A chip mounter picks parts up by vacuum through a small ceramic tip. This piece carries the tip and yields when the part touches down. Heights are from the lower face of its holder, upwards.
- Holder: 3 mm bore, 6.5 mm outside. The nozzle must slide up 2 mm, then stop.
- A spring, 2.8 mm outside and 2.2 inside, pushes down on it at +9 with 1.0 N, rising to 2.3 N.
- It comes off by hand with a quarter turn. The holder's wall has a window 2.6 mm wide, up to +5.5, open at one side. Its floor is a V with 25° flanks, whose lines meet at +1.7.
- Tip: 1.6 mm shank, ending at -3.5; working face at -9; full diameter from -7 up.
- Air must pass from the tip to the top.
- Neighbouring nozzles stand 8.6 mm away, centre to centre.
- 6,000 a year.

The piece is round but for its catch, so it's turned from 303 stainless, which cuts cleanly at this size, and drilled from both ends. The upper shank is 2.97 mm, a sliding fit with 0.03 mm of play over 9 mm of holder. A 1.2 mm bore carries the air and leaves a land at the top for the spring.

The tip is bonded into a socket of 1.65 mm, 2.5 mm deep. A 7 mm disc with its top at -2 meets the holder after 2 mm of travel. It also gives the fingers something to turn, and stays 1.6 mm clear of the next disc.

The catch is a single lug, 1.2 mm wide and high, milled from a turned collar. Its underside is at +2.0, where its corners touch both flanks of the V, so the spring keeps it seated and stops it turning. It reaches 2.6 mm from the axis, inside the holder's 3.25. At full travel its top is at +5.2, below the window's end.

The part in OpenSCAD (millimetres):

```openscad
// Nozzle. The lower face of its holder is at z = 924.

$fn = 96;

TIP_Z = 915;
TIP_SHANK = 1.6;
TIP_LENGTH = 5.5;
NOZZLE_Z = [918, 933];
NOZZLE_DISC = [921, 922];
DISC_D = 7;
NOSE_D = 3;
NOZZLE_D = 3;
NOZZLE_BORE = 1.2;
SLIDE_PLAY = 0.03;
LUG_Z = [926, 927.2];
LUG_W = 1.2;
LUG_R = 2.6;

// A half section of [diameter, z] corners, turned about z.
module turned(profile) {
    rotate_extrude()
        polygon([for (c = profile) [c[0] / 2, c[1]]]);
}

foot = NOZZLE_Z[0];
top = NOZZLE_Z[1];
shank = NOZZLE_D - SLIDE_PLAY;
socket = TIP_Z + TIP_LENGTH;

module lug() {
    translate([0, 0, LUG_Z[0]])
        linear_extrude(LUG_Z[1] - LUG_Z[0])
            intersection() {
                difference() {
                    circle(LUG_R);
                    circle(NOZZLE_BORE);
                }
                translate([-LUG_W / 2, -LUG_R])
                    square([LUG_W, LUG_R]);
            }
}

module nozzle() {
    turned([
        [TIP_SHANK + 0.05, foot],
        [NOSE_D, foot],
        [NOSE_D, NOZZLE_DISC[0]],
        [DISC_D, NOZZLE_DISC[0]],
        [DISC_D, NOZZLE_DISC[1]],
        [shank, NOZZLE_DISC[1]],
        [shank, top - 0.2],
        [shank - 0.4, top],
        [NOZZLE_BORE, top],
        [NOZZLE_BORE, socket],
        [TIP_SHANK + 0.05, socket]
    ]);
    lug();
}

nozzle();
```
